A lifting arm is driven by a worm, which needs a stiff frame between two hull walls 98 mm apart. Distances in mm run aft from the front face; heights are from the worm's axis.
- Thrust bearing 32 × 13, from 0 to 13. Floating bearing 24 × 5, from 61 to 66.
- The worm is 24 across and goes in from the front.
- Worm wheel: axis 40 aft and 40.6 below, radius 32.3, 12 wide. A clutch of radius 25 lies beside it, and ends 43.8 from the middle.
- Motor flange on the front: M4 at (±24, ±12), dowels 4 at (±30, 0).
- Walls: M4 at 6.5 aft, ±12 high, and at 65 aft, ±9.5 high; dowels 4 at both, height 0.
- Roof 19.9 above; rear cover 73 aft.
- Thrust: 665 N either way.
- Greased and enclosed. 100 a year.

Worm and wheel only mesh well if both worm bearings are in line, so both sit in one piece. It is milled from a block of 6061-T6, and the seats are bored in line from the front. The sizes step down to allow this: 32 mm, a 28 mm opening, then 24 mm. The 28 mm opening lets the 24 mm worm through and leaves a 2 mm shoulder behind the thrust bearing. Its edge has a 0.4 mm chamfer and the bearing's outer corner one of 0.3 mm, so it carries 665 / 123 = 5.4 MPa. Thrust the other way goes to the motor flange.

The front wall is 15 mm thick and 38 mm high, to hold the 13 mm bearing and the flange's screws. The rear wall is 8 mm. Side bars 5 mm thick join them round a window 88 × 46 mm, through which the wheel reaches the worm.

Behind the front wall the frame is only 30 mm high, so that the rear wall's lower edge clears the worm wheel: √(21² + 25.6²) − 32.3 = 0.8 mm. At 38 mm it would cut 2.2 mm into the wheel. The front wall's edge clears the wheel by 0.7 mm. The clutch lies under the window, 8 mm from either wall. Dowel holes in the ends fix the centre distance; the tapped holes only clamp.

The model, in CadQuery:

```python
"""Worm housing. Its z runs aft from the front face, and its y along the height, from the worm's axis.

HANDLE_Y and WORM_CASE_Y are places in the whole machine.
"""

import cadquery as cq

PLATE_X = 49
PIN_PRESS = 0.02
DOWEL, DOWEL_IN = (4, 10), 6  # pressed so deep into one piece, and a slip fit in the other
HANDLE_Y = 315.5
THRUST_BEARING, WORM_BEARING = (15, 32, 13), (15, 24, 5)  # a double-row angular contact 3002 takes the worm's thrust both ways, and a 6802 floats
WORM_CASE_Y, WORM_WALLS, WORM_CASE_H, WORM_WINDOW = 309, (15, 61, 69), (38, 30), (88, 6.5)  # where the housing's two walls begin and end, their heights, the opening between them
WORM_FRONT_SCREWS, WORM_REAR_SCREWS = (-12, 12), (-9.5, 9.5)
MOTOR_BAR_SCREWS = [(sx * 24, sy * 12) for sx in (1, -1) for sy in (1, -1)]
MOTOR_BAR_DOWELS = [(30, 0), (-30, 0)]
PITCH = {2: 0.4, 2.5: 0.45, 3: 0.5, 4: 0.7, 5: 0.8, 6: 1}
SIDES = (1, -1)


def spin(points):
    """Revolves a half section of (radius, z) about z."""
    return cq.Workplane("XZ").polyline(points).close().revolve(360, (0, 0), (0, 1))


def drilled(body, face, points, d, depth):
    """Blind holes that end in the drill's point."""
    drill = spin([(0, 0), (d / 2, 0), (d / 2, depth), (0, depth + 0.3 * d)]).val()
    return body.cut(face.pushPoints(points).eachpoint(lambda loc: drill.moved(loc), True))


def tapped(body, face, points, m, depth):
    """Blind threads, drilled three pitches deeper."""
    body = drilled(body, face, points, m - PITCH[m], depth + 3 * PITCH[m])
    return body.cut(face.pushPoints(points).circle(m / 2).extrude(depth))


def dowel_holes(body, face, points):
    return drilled(body, face, points, DOWEL[0] - PIN_PRESS, DOWEL_IN + 1)


(front, rear, end), (high, low), (_, outer, width) = WORM_WALLS, WORM_CASE_H, THRUST_BEARING
walls = [HANDLE_Y - WORM_CASE_Y, (rear + end) / 2]
bevel = 0.4

body = (
    cq.Workplane("XY")
    .box(2 * PLATE_X, high, front, centered=(True, True, False))
    .union(
        cq.Workplane("XY", origin=(0, 0, front))
        .box(2 * PLATE_X, low, end - front, centered=(True, True, False))
    )
)
window = (
    cq.Workplane("XY", origin=(0, 0, front))
    .box(WORM_WINDOW[0], low, rear - front, centered=(True, True, False))
    .edges("|Y")
    .fillet(WORM_WINDOW[1])
)
body = body.cut(window)

# the bearings' bores, with their outer corners chamfered
r, lip = outer / 2, outer / 2 - 2
body = body.cut(
    spin([
        (0, 0), (r + bevel, 0), (r, bevel), (r, width),
        (lip + bevel, width), (lip, width + bevel),
        (lip, front + 1 - bevel), (lip + bevel, front + 1), (0, front + 1),
    ])
)
r = WORM_BEARING[1] / 2
body = body.cut(
    spin([
        (0, rear - 1), (r + bevel, rear - 1), (r, rear - 1 + bevel),
        (r, end - bevel), (r + bevel, end), (0, end),
    ])
)

# the motor bar's screws and dowels, in the front face
face = cq.Workplane("XY")
body = tapped(body, face, MOTOR_BAR_SCREWS, 4, 9.5)
body = dowel_holes(body, face, MOTOR_BAR_DOWELS)

# on both ends, which stand between the hull walls
screws = [(z, y) for z, ys in zip(walls, (WORM_FRONT_SCREWS, WORM_REAR_SCREWS)) for y in ys]
for s in SIDES:
    face = cq.Workplane(cq.Plane(origin=(s * PLATE_X, 0, 0), xDir=(0, 0, 1), normal=(-s, 0, 0)))
    body = tapped(body, face, screws, 4, 10.5)
    body = dowel_holes(body, face, [(z, 0) for z in walls])

result = body
```
